- Holds a plate condenser upright over a leak pan, and carries a filter dryer in front of it.
- Datum: the condenser's front face x 0, its vertical axis y 0, the pan's floor z 0.
- Condenser: 116 wide, about 9 kg with water, centre of mass 30 behind its face. Three M6 studs stand on the face at y 0, z 134, 194 and 294, each with a collar 7.5 across and 1 high at its root. They may lie 1.5 off their places. The middle one also takes the dryer's clip.
- A pipe stub 34 across leaves the face at y 32, z 54.
- Floor bolts: M6, at x 25.7, y −40 and −8.
- A separate stay steadies the condenser's back.
- Leaks and condensate stand round its foot.
- 400 a year.

The job is an upright against the condenser's face and a foot on the pan, so one angle does it. It is 2.28 sheet in 304, because the foot stands in the wet. Laser cutting, one bend and passivation finish it.

The upright is 315 high and reaches past the top stud. It is set off centre, from y −56 to 12. On the right it stops 3 short of the pipe stub; on the left it gives the foot width under both bolts.

The stud holes are 9 for M6, and as drawn they are too small. A welded stud may wander 1.5, but its collar stands in the hole and leaves only (9 − 7.5) / 2 = 0.75; further off, it holds the upright away from the face. Before the bracket is made, the stud holes must grow to 7.5 + 2 x 1.5 = 10.5, with M6 washers 18 wide under the top and bottom nuts. These nuts lock by their serrations, which a washer keeps off the upright, so both then take thread locker. The clip's tab covers the middle hole. The floor holes are 6.6.

The foot runs 42 forward. Without the rear stay, 90 N acts about 35 behind the heel. That is 3,100 N mm on a section modulus of 68 x 2.28² / 6 = 59 mm³, or 53 MPa. The stay then only has to stop the condenser from shaking.

CAD program (CadQuery, mm):

```python
"""Condenser bracket. x = 0 is the condenser's face, z = 0 the pan's floor. The condenser's axis lies at y = 110, so y is 110 more than in the brief."""

import cadquery as cq

T_SKIN = 1.21
T_FRAME = 2.28
CLEAR = {3: 3.4, 4: 4.5, 5: 5.5, 6: 6.6, 8: 9}
FLOAT_HOLE = 9  # lets an M6 stud with a collar of 7.5 lie only 0.75 off its place; 1.5 needs 10.5
DECK_Z = 135
PAN_TOP = DECK_Z + T_SKIN
T_FOIL = 0.61
RIDGE_H = 1.52
T_COVER = 3.04
PLATE_PITCH = T_FOIL + RIDGE_H
CONDENSER_AT, CONDENSER_PLATES = (130, 110, 350), 25
CONDENSER_FACE = CONDENSER_AT[0] + CONDENSER_PLATES * PLATE_PITCH + T_COVER
CONDENSER_STUD_Z, CONDENSER_BOLTS = (270, 430), [(212, 70), (212, 102)]
CLIP_BAND, CLIP_LINING, CLIP_REACH = 0.6, 1.4, 9  # DIN 3016; the reach counts from the pipe's skin to the screw
CLIP_WALL = CLIP_BAND + CLIP_LINING
DRYER_D = 58
DRYER_AT = (CONDENSER_FACE + T_FRAME + CLIP_WALL + DRYER_D / 2, CONDENSER_AT[1] - CLIP_REACH - DRYER_D / 2, 330)

bracket = (
    cq.Workplane("XZ", origin=(0, 122, 0))
    .polyline([(0, 0), (42, 0), (42, T_FRAME), (T_FRAME, T_FRAME), (T_FRAME, 315), (0, 315)])
    .close()
    .extrude(122 - 54)
)
bracket = bracket.edges(cq.selectors.NearestToPointSelector((T_FRAME, 88, T_FRAME))).fillet(T_FRAME)
bracket = bracket.edges("<X and <Z").fillet(2 * T_FRAME)

stud_holes = (
    cq.Workplane("YZ")
    .pushPoints([(CONDENSER_AT[1], z - PAN_TOP) for z in (*CONDENSER_STUD_Z, DRYER_AT[2])])
    .circle(FLOAT_HOLE / 2)
    .extrude(T_FRAME)
)
bolt_holes = (
    cq.Workplane("XY")
    .pushPoints([(x - CONDENSER_FACE, y) for x, y in CONDENSER_BOLTS])
    .circle(CLEAR[6] / 2)
    .extrude(T_FRAME)
)

result = bracket.cut(stud_holes).cut(bolt_holes)
```
